Two thin ABS skins meet edge to edge on top of a robot's shoulders. Something behind the seam must keep them flush, while the back skin still pulls off for service. The datum is the centreline at the height of the shoulder axis.

- Skin: 2.5 mm wall; along the seam its outside runs through x 85, height 94; x 125, height 81; and x 156, height 60.
- The front skin may be bonded; the back one must slide on and off by hand, straight backward.
- Both skins curve away from the seam and lean in by 3°.
- Free length of seam: from the neck opening at x 75.5 to a round shoulder opening, 67.5 mm in radius about the shoulder axis.
- Load: a hand resting on the shoulder.
- The part must not be seen from outside.
- 200 a year, as the seam's two ends are alike.

A strip that bridges the seam from inside does the job. It follows a surface curved both ways, so I print it, solid, in ABS, which bonds well to the ABS skin. It stands on its edge in the printer and needs no supports.

The strip is 16 mm wide, 8 on each side of the seam. One half is bonded into the front skin. The other stands out as a tongue, and the back skin slides over it.

Its outer face follows the inside of the skins with 0.15 mm between. That gap is the bond line in front and the sliding clearance behind. Both halves lean in with the skins, so the tongue also leads the back skin on.

At 2 mm thick it stays clear of the shoulder opening. It is about 47 mm long, from x 82 to 127, which leaves the seam's ends free at neck and shoulder.

The part in CadQuery (millimetres):

```python
"""Shoulder lap. Heights (z) count from the floor; the shoulder axis, the brief's datum, lies at z 1170. y points to the back, from the seam."""

import math
import cadquery as cq

CHEST_ROWS = [(955, 101, 82, 82, 2.3, 0), (986, 102, 83, 83, 2.3, 0), (1017, 112, 89, 87, 2.4, 0), (1047, 126, 97, 91, 2.5, 0), (1077, 141, 106, 95, 2.7, 0), (1108, 153, 114, 98, 2.9, 0),
              (1145, 165, 119, 100, 3, 0), (1195, 169, 108, 98, 3.1, 0), (1230, 156, 91, 87, 3, 0), (1251, 125, 73, 72, 2.7, 0), (1264, 85, 51, 51, 2.3, 0), (1270, 35, 22, 22, 2, 0)]
SEAM_DRAFT = 3  # half shells lean in from their seam by so many degrees
CHEST_WALL = 2.5
GLUE = 0.15
LAP_W = 16
LAP_T = 2
SHOULDER_LAP = [(82, 1260), (127, 1246)]


def oval(turn, n):
    """A point of the unit oval of fullness n."""
    c, s = math.cos(turn), math.sin(turn)
    r = (abs(c) ** n + abs(s) ** n) ** (-1 / n)
    return r * c, r * s


def blend(rows, count):
    """Rows at even steps, on curves that pass through the given ones and never overshoot them."""
    steps = [math.dist(a[:4], b[:4]) for a, b in zip(rows, rows[1:])]
    rates = [[(v - u) / h for u, v in zip(a, b)] for a, b, h in zip(rows, rows[1:], steps)]
    slopes = [rates[0], *([2 * p * q / (p + q) if p * q > 0 else 0 for p, q in zip(a, b)] for a, b in zip(rates, rates[1:])), rates[-1]]
    out = []
    for i in range(count):
        s, k = i * sum(steps) / (count - 1), 0
        while k < len(steps) - 1 and s > steps[k]:
            s, k = s - steps[k], k + 1
        t, h = s / steps[k], steps[k]
        out.append([(1 + 2 * t) * (1 - t) ** 2 * a + t * (1 - t) ** 2 * h * p + t * t * (3 - 2 * t) * b + t * t * (t - 1) * h * q for a, b, p, q in zip(rows[k], rows[k + 1], slopes[k], slopes[k + 1])])
    return out


def skin_point(row, turn):
    z, width, front, back, n, dip = row
    u, v = oval(turn, n)
    return cq.Vector(width * u, v * ((front + back) / 2 + (back - front) / 2 * math.tanh(3 * v) / math.tanh(3)), z - dip * math.sin(turn) ** 2)


def skin(rows, inset=0.0, side=1, sections=30):
    """A smooth upright half solid through the rows, its surface moved inward by inset; side -1 or 1 gives the front or back half, with draft from the seam."""
    fine, wires = blend(rows, 4 * sections + 1), []
    turns = [side * math.pi * j / 20 for j in range(21)]
    for k in range(0, len(fine), 4):
        points = []
        for turn in turns:
            point = skin_point(fine[k], turn)
            sideways = skin_point(fine[k], turn + 0.01) - skin_point(fine[k], turn - 0.01)
            normal = sideways.cross(skin_point(fine[min(k + 1, len(fine) - 1)], turn) - skin_point(fine[max(k - 1, 0)], turn)).normalized()
            lean = side * point.y * math.tan(math.radians(SEAM_DRAFT))
            point = point - (normal * inset + cq.Vector(normal.x, 0, normal.z) * lean)
            points.append(cq.Vector(point.x, 0, point.z) if turn in (turns[0], turns[-1]) else point)
        if k in (0, len(fine) - 1):
            points = [cq.Vector(p.x, p.y, points[0].z) for p in points]
        wires.append(cq.Wire.assembleEdges([
            cq.Edge.makeSpline(points, parameters=list(range(21))),
            cq.Edge.makeLine(points[-1], points[0]),
        ]))
    return cq.Solid.makeLoft(wires)


def field(start, end, width=40):
    """The corners of a band from one point to another, with square ends."""
    a, b = cq.Vector(*start), cq.Vector(*end)
    aside = (b - a).cross(cq.Vector(0, 0, 1)).normalized() * (width / 2)
    return [(p.x, p.y) for p in (a - aside, a + aside, b + aside, b - aside)]


result = (
    cq.Workplane("XZ")
    .polyline(field(*SHOULDER_LAP))
    .close()
    .extrude(-LAP_W / 2)
    .intersect(cq.Workplane(obj=skin(CHEST_ROWS, CHEST_WALL + GLUE)))
    .cut(cq.Workplane(obj=skin(CHEST_ROWS, CHEST_WALL + GLUE + LAP_T)))
    .mirror("XZ", union=True)
)
```
